A flat cover, 584 mm long, closes the underside of a busbar tee, and along each of its two long edges something must seal it to IP54. At each edge the housing offers a bead 3 mm wide, bounded on the outside by a flange that stands 4 mm above it. The cover is hooked in at the front, laid down and screwed fast at the rear, with screws 160 mm apart. Its flat underside then lies 4 mm from the bead at the rear and up to 4.5 mm at the front, where the hook has play. It can be taken off and must seal again afterwards, and until it is fitted the seal hangs upside down. The housing may reach 75 °C. Yearly need: 1,000 pieces.

The gap to seal varies from 4 to 4.5 mm, so the gasket needs enough free height to stay squeezed at both edges. At 6 mm it is compressed by 33% at the rear and 25% at the front. A 4.5 mm strip would only touch at the front.

The material is closed-cell EPDM sponge. It takes that much squeeze under a light cover held by screws 160 mm apart, where solid rubber would push back much harder and bow the cover between them. Closed cells don't soak up water. It also springs back when the cover comes off, but only in part after long service at 75 °C, where sponge takes a lasting set. It may then no longer fill the 4.5 mm at the front, so after such service new strip must be stuck on before the cover goes back.

It is 3 mm wide, the full width of the bead, and the flange backs it on the outside. The cover's flat underside comes down on it, so a plain rectangle is enough. One unbroken 584 mm length runs from end to end of the cover and leaves no joint to leak.

Such strip is sold in coils with an adhesive back, so it is only cut to length. The adhesive holds it to the bead while it hangs.

The model, in build123d:

```python
"""Bottom gasket."""

from build123d import *

BEAD = 3  # a rib inside each flange, which carries a gasket and holds a cover's leg
MAIN_COVER_END = 292
GASKET_WIDTH = BEAD
GASKET_HEIGHT = 6  # squeezed to 4 when the cover lands on the flanges, up to 4.5 where it rises to its hook
start = -MAIN_COVER_END
end = MAIN_COVER_END

with BuildPart() as strip:
    with BuildSketch(Plane.YZ.offset(start)):
        Rectangle(GASKET_WIDTH, GASKET_HEIGHT)
    extrude(amount=end - start)

result = strip.part
```
